- Floor of a large quadcopter's body. It carries four arms, four legs and the electronics. 300 a year; every gram counts.
- Datum: body centre, x across, y to the tail, in mm.
- Arms, 26° from x, M3: (±50.8, ±124.1), (±71.4, ±134.2), (±89.4, ±143.0). Their packing ends 17 beyond the last screw.
- Legs, M4: (±89.4, ±121.5), (±89.4, ±164.5).
- Pillars, M3: (±80, ±38), (±29, ±186), (±11, 157), (±43, 157). Spars, M3: (±38, ±41), (±38, ±91.5).
- Controllers, M3: (±59, ±43), (±59, ±71.5). Power board, M3: (±28, 44), (±28, -72).
- Flight controller: 30.5 square, M3, at y -112. Transmitter: 25.5 square, M2, at y 178.
- Nose tabs, 14 x 2.5, at (±17.25, -182). Cable ties at (±3.6, -160), (±3.6, 100).
- Fingers must reach the controllers' plugs, whose backs lie at (±42, ±8.5); water must drain.
- Each arm puts 600 N into the plate's plane.

The load lies in the plate's plane and mass matters, so thin, strong sheet suits: 1.5 mm 7075-T6. A laser cuts the outline and every hole in one pass, with no tooling, and the plate is anodised afterwards.

The plate is 394 mm long and 182 mm wide at the waist. A lobe 50 mm wide runs out under each arm and ends with its packing. The leg screws set that width: they lie 19.3 mm off the arm's axis, which leaves 3.5 mm of metal beside their 4.3 mm holes. Across the lobe, 600 N gives only about 9 MPa.

Two 36 x 38 mm windows at (±62, 0) admit a finger to the plugs and drain the floor. Their 8 mm corners avoid sharp notches, and 11 mm of sheet remains outside them at the waist. The nose slots are 2.9 mm wide, 0.4 mm more than the tabs. Screw holes are 3.2 mm for M3 and 2.2 mm for M2.

CAD program (FreeCAD, mm):

```python
"""Bottom plate."""

import math
import FreeCAD as App
import Part
from FreeCAD import Vector

HUB_X, HUB_Y, SWEEP = 395, 292, 26  # motor axes; the arms' angle from the cross axis
CORNERS = [(1, -1), (1, 1), (-1, 1), (-1, -1)]
PLATE_T = 1.5
SHEET = 2.5
M2_CLEAR = 2.2
M3_CLEAR = 3.2
M4_CLEAR = 4.3
ROOT_POSTS, LEG_BOLT = (-383, -360), -340
UPRIGHTS = (*ROOT_POSTS, LEG_BOLT)
PLATE_END, PLATE_END_X, PLATE_NECK = 197, 39, (56, 158)
WAIST_X, WAIST_Y, ARMPIT = 91, 68, -374
LOBE_END = -323
BOTTOM_LOBE = 25
PLATE_RADII = (12, 20, 5, 5, 10, 20)
POSTS = [(sx * x, sy * y) for x, y in ((80, 38), (29, 186)) for sx, sy in CORNERS]
SPAR_X = 38
SPAR_POSTS = (-91.5, -41, 41, 91.5)
WINDOW_X, WINDOW = 62, (36, 38, 8)  # just outside the controllers' plugs, for a finger and to drain the bay
TAB_L = 14
TAB_PLAY = 0.4
NOSE_TIE_Y = -160
TAIL_TIE_Y = 100
TIE_SPAN = 7.2
LEG_SCREWS = 21.5
PIVOT_Y = -219
NOSE_GAP = 32
NOSE_TAB = 37
SOCKET_X = 27
SOCKET_Y = 157
SOCKET_SCREWS = 32
ESC_X = 59
ESC_Y = 54
ESC_SCREWS = [(0, -11), (0, 17.5)]
BOARD_AT = [(side * 28, y) for y in (44, -72) for side in (1, -1)]
FC_Y = -112
FC_HOLES = 30.5
VTX_Y = 178
VTX_HOLES = 25.5


def on_arm(station, across=0, sx=1, sy=1):
    """Plan position of a point on an arm; across is positive away from the waist."""
    c, s = math.cos(math.radians(SWEEP)), math.sin(math.radians(SWEEP))
    return sx * (HUB_X + station * c - across * s), sy * (HUB_Y + station * s + across * c)


def square(size, x=0, y=0):
    return [(x + sx * size / 2, y + sy * size / 2) for sx, sy in CORNERS]


LEG_X, LEG_Y = on_arm(LEG_BOLT)
LEG_SCREW_AT = [(sx * LEG_X, sy * LEG_Y + d) for sx, sy in CORNERS for d in (-LEG_SCREWS, LEG_SCREWS)]
ESC_SCREW_AT = [(sx * ESC_X + x, sy * (ESC_Y + y)) for sx, sy in CORNERS for x, y in ESC_SCREWS]
SPAR_SCREW_AT = [(side * SPAR_X, y) for side in (1, -1) for y in SPAR_POSTS]
FC_AT, VTX_AT = square(FC_HOLES, y=FC_Y), square(VTX_HOLES, y=VTX_Y)
SOCKET_SCREW_AT = [(sx * SOCKET_X + d * SOCKET_SCREWS / 2, SOCKET_Y) for sx in (1, -1) for d in (1, -1)]


def rounded(points, radii):
    """A face through the points, each corner with its radius."""
    radii = radii if isinstance(radii, list) else [radii] * len(points)
    corners = [Vector(x, y, 0) for x, y in points]
    arcs = []
    for i, (corner, radius) in enumerate(zip(corners, radii)):
        back = (corners[i - 1] - corner).normalize()
        ahead = (corners[(i + 1) % len(corners)] - corner).normalize()
        half_angle = back.getAngle(ahead) / 2
        setback = radius / math.tan(half_angle)
        middle = corner + (back + ahead).normalize() * (radius / math.sin(half_angle) - radius)
        arcs.append((corner + back * setback, middle, corner + ahead * setback))
    edges = []
    for i, (start, middle, end) in enumerate(arcs):
        edges.append(Part.Arc(start, middle, end).toShape())
        edges.append(Part.LineSegment(end, arcs[(i + 1) % len(arcs)][0]).toShape())
    return Part.Face(Part.Wire(edges))


def slot(length, width, x, y):
    """A round-ended slot along Y, as a face."""
    r, h = width / 2, (length - width) / 2
    a, b = Vector(x + r, y - h, 0), Vector(x + r, y + h, 0)
    c, d = Vector(x - r, y + h, 0), Vector(x - r, y - h, 0)
    return Part.Face(Part.Wire([
        Part.LineSegment(a, b).toShape(),
        Part.Arc(b, Vector(x, y + h + r, 0), c).toShape(),
        Part.LineSegment(c, d).toShape(),
        Part.Arc(d, Vector(x, y - h - r, 0), a).toShape(),
    ]))


def holes(points, diameter):
    return [Part.makeCylinder(diameter / 2, PLATE_T, Vector(x, y, 0)) for x, y in points]


def plate_blank(lobe):
    """The plate's outline, with the nose tabs' slots and the holes for the arms, the spars and eight of the pillars."""
    quarter = [(WAIST_X, WAIST_Y), on_arm(ARMPIT, -lobe), on_arm(LOBE_END, -lobe), on_arm(LOBE_END, lobe), PLATE_NECK, (PLATE_END_X, PLATE_END)]
    half = [(x, -y) for x, y in quarter[::-1]] + quarter
    radii = [*PLATE_RADII, *PLATE_RADII[::-1]] * 2
    blank = rounded(half + [(-x, -y) for x, y in half], radii).extrude(Vector(0, 0, PLATE_T))
    cuts = holes([*POSTS, *SPAR_SCREW_AT, *[on_arm(s, 0, *corner) for corner in CORNERS for s in UPRIGHTS]], M3_CLEAR)
    for side in (1, -1):
        tab = slot(TAB_L + SHEET + 2 * TAB_PLAY, SHEET + TAB_PLAY, side * (NOSE_GAP + SHEET) / 2, PIVOT_Y + NOSE_TAB)
        cuts.append(tab.extrude(Vector(0, 0, PLATE_T)))
    return blank.cut(cuts)


ties = [(side * TIE_SPAN / 2, y) for y in (NOSE_TIE_Y, TAIL_TIE_Y) for side in (1, -1)]
cuts = holes(LEG_SCREW_AT, M4_CLEAR)
cuts += holes([*ESC_SCREW_AT, *BOARD_AT, *FC_AT, *SOCKET_SCREW_AT, *ties], M3_CLEAR)
cuts += holes(VTX_AT, M2_CLEAR)
window_w, window_h, window_r = WINDOW
for side in (1, -1):
    window = rounded([(side * WINDOW_X + sx * window_w / 2, sy * window_h / 2) for sx, sy in CORNERS], window_r)
    cuts.append(window.extrude(Vector(0, 0, PLATE_T)))

result = plate_blank(BOTTOM_LOBE).cut(cuts)
Part.show(result)
```
